This is the body of a 300 W servo motor. It holds the stator, joins two end brackets and sheds about 26 W of copper loss plus iron loss. 6,000 a year.

Datum: front end face and axis; angles seen from the rear.
- End faces 114 mm apart. Spigots, each 6 mm long: 64.97 mm in front, 66.47 mm at the rear.
- Each bracket has four M4 clearance holes at radius 37.5 mm, at 28°, 118°, 208° and 298°.
- Stator stack: 66.07 to 66.155 mm across, from 18 to 88 mm, inserted from the rear, tight when cold. A 4 mm pin at 85 mm, 270°, reaches in to radius 31.8 mm.
- Cable gland M16 × 1.5 at 102 mm, 90°, with a 21 mm collar; an M4 earth lug opposite.
- A nameplate 37 × 26 mm on the gland's side.
- Corner bolts on a 90 mm circle are driven from behind.
- Torque 2.9 N m. Room 88 mm square.

The section is the same from end to end, so I extrude it in 6063-T6, saw it and bore all three seats in one chucking. That keeps both brackets in line with the stator.

The round body is 73 mm across, which leaves 3.5 mm of wall at the stator. Seven fins on each side, 2.6 mm thick at 7.3 mm pitch, bring it to 80 mm and add cooling surface. Flat platforms 30 mm wide take the gland and nameplate above, and the earth's thread below. Two screws at each end lie under the platforms' steps. The other two would fall into a groove between fins, so that groove is filled.

The bore is 65 mm in front, 66 mm at the stator and 66.5 mm behind it. The stack passes the mouth freely and stops on a 0.5 mm shoulder. Heating by 150 K opens the seat by 0.23 mm, more than the largest overlap of 0.155 mm. The corners stay clear for the bolts.

The model, in CadQuery:

```python
"""Frame. Z runs to the rear from the front end face, and Y is up.

Names that end in _X are stations behind the motor's mounting face, which lies FRAME_X ahead of the front end face.
"""

from math import cos, hypot, radians, sin, tan
import cadquery as cq

LEAD_IN = 0.5
PITCH = {3: 0.5, 4: 0.7, 5: 0.8, 16: 1.5}
PIN_FIT = 0.02  # dowels are pressed into holes reamed so much under size
FLANGE = 80
FRAME_X = 11
SCREW_R = 37.5
SCREW_ANGLE = 28
FRAME_L, BODY_R = 114, 36.5
PLATFORM_W, STEP_W, STEP_H = 30, 44, 37.5  # the same underneath
FINS, FIN_PITCH, FIN_T = 7, 7.3, 2.6
FRONT_BORE, STATOR_BORE, MOUTH_BORE = 65, 66, 66.5  # the stack passes the mouth freely
TAP_DEPTH, DRILL_DEPTH = 10, 12.5
POWER_GLAND_X = 113
GLAND_THREAD = 16
EARTH_ANGLE, EARTH_SEAT_R, EARTH_SEAT_D = 270, 33.9, 12  # in the frame, facing the power gland's hole
SHEETS = 140
SHEET_T = 0.5
STATOR_X, STACK = 29, SHEETS * SHEET_T
STATOR_END_X = STATOR_X + STACK
LOCK_X = STATOR_END_X - 3
LOCK_ANGLE = 270
LOCK_D = 4


def polar(r, angle):
    return r * cos(radians(angle)), r * sin(radians(angle))


def lean(height, angle):
    """How far a drafted wall moves over its height."""
    return height * tan(radians(angle))


def tapped_hole(d, thread_depth, drill_depth):
    """A blind tapped hole that runs down from z = 0."""
    core = (d - PITCH[d]) / 2
    return (
        cq.Workplane("XZ")
        .polyline([(0, 0), (d / 2, 0), (d / 2, -thread_depth), (core, -thread_depth), (core, -drill_depth), (0, -drill_depth - lean(core, 20))])
        .close()
        .revolve(360, (0, 0, 0), (0, 1, 0))
    )


def extrusion(length):
    """The extrusion: a round body, two platforms and two finned sides."""
    platforms = cq.Workplane("XY").rect(PLATFORM_W, FLANGE).extrude(length).edges("|Z").fillet(0.6)
    steps = cq.Workplane("XY").rect(STEP_W, 2 * STEP_H).extrude(length).edges("|Z").fillet(0.8)
    fins = cq.Workplane("XY").rarray(1, FIN_PITCH, 1, FINS).slot2D(FLANGE, FIN_T).extrude(length)
    # the groove over each side screw is filled
    groove_y = (FINS - 2) / 2 * FIN_PITCH
    fillings = (
        cq.Workplane("XY")
        .pushPoints([(STEP_H / 2, groove_y), (-STEP_H / 2, -groove_y)])
        .rect(STEP_H, FIN_PITCH)
        .extrude(length)
    )
    body = cq.Workplane("XY").circle(BODY_R).extrude(length).union(platforms).union(steps).union(fins).union(fillings)

    def on_body(edge):
        c = edge.Center()
        return abs(hypot(c.x, c.y) - BODY_R) < 0.01

    def on_step(edge):
        c = edge.Center()
        return abs(abs(c.x) - STEP_H) < 0.01 or abs(abs(c.y) - STEP_H) < 0.01 and abs(c.x) < PLATFORM_W / 2 + 0.1

    body = body.edges("|Z").filter(on_body).fillet(1.2)
    return body.edges("|Z").filter(on_step).fillet(0.8)


SEAT_FROM, SEAT_TO = STATOR_X - FRAME_X, STATOR_END_X - FRAME_X
FRAME_BORE = [(MOUTH_BORE / 2 + LEAD_IN, FRAME_L), (MOUTH_BORE / 2, FRAME_L - 2 * LEAD_IN), (MOUTH_BORE / 2, SEAT_TO + 2 * LEAD_IN), (STATOR_BORE / 2, SEAT_TO),
              (STATOR_BORE / 2, SEAT_FROM), (FRONT_BORE / 2, SEAT_FROM), (FRONT_BORE / 2, 2 * LEAD_IN), (FRONT_BORE / 2 + LEAD_IN, 0)]

bore = (
    cq.Workplane("XZ")
    .polyline([(0, FRAME_L), *FRAME_BORE, (0, 0)])
    .close()
    .revolve(360, (0, 0, 0), (0, 1, 0))
)

screw_hole = tapped_hole(4, TAP_DEPTH, DRILL_DEPTH).val()
rear_holes = (
    cq.Workplane("XY", origin=(0, 0, FRAME_L))
    .polarArray(SCREW_R, SCREW_ANGLE, 360, 4)
    .eachpoint(lambda loc: screw_hole.moved(loc), True)
)
front_holes = (
    cq.Workplane(cq.Plane((0, 0, 0), (1, 0, 0), (0, 0, -1)))
    .polarArray(SCREW_R, -SCREW_ANGLE, 360, 4)
    .eachpoint(lambda loc: screw_hole.moved(loc), True)
)

gland_hole = (
    cq.Workplane("XZ", origin=(0, FLANGE / 2, POWER_GLAND_X - FRAME_X))
    .circle(GLAND_THREAD / 2)
    .extrude(FLANGE / 4)
)
lock_hole = (
    cq.Workplane("ZX", origin=(*polar(FLANGE / 2, LOCK_ANGLE), LOCK_X - FRAME_X))
    .circle((LOCK_D - PIN_FIT) / 2)
    .extrude(FLANGE / 4)
)
# the earth's bare seat and its thread
earth_plane = cq.Workplane("XZ", origin=(*polar(EARTH_SEAT_R - 2, EARTH_ANGLE), POWER_GLAND_X - FRAME_X))
earth_seat = earth_plane.circle(EARTH_SEAT_D / 2).extrude(2, combine=False)
earth_thread = earth_plane.circle(4 / 2).extrude(FLANGE / 4, combine=False)

frame = (
    extrusion(FRAME_L)
    .cut(bore)
    .cut(rear_holes)
    .cut(front_holes)
    .cut(gland_hole)
    .cut(lock_hole)
    .cut(earth_seat)
    .cut(earth_thread)
)

result = frame
```
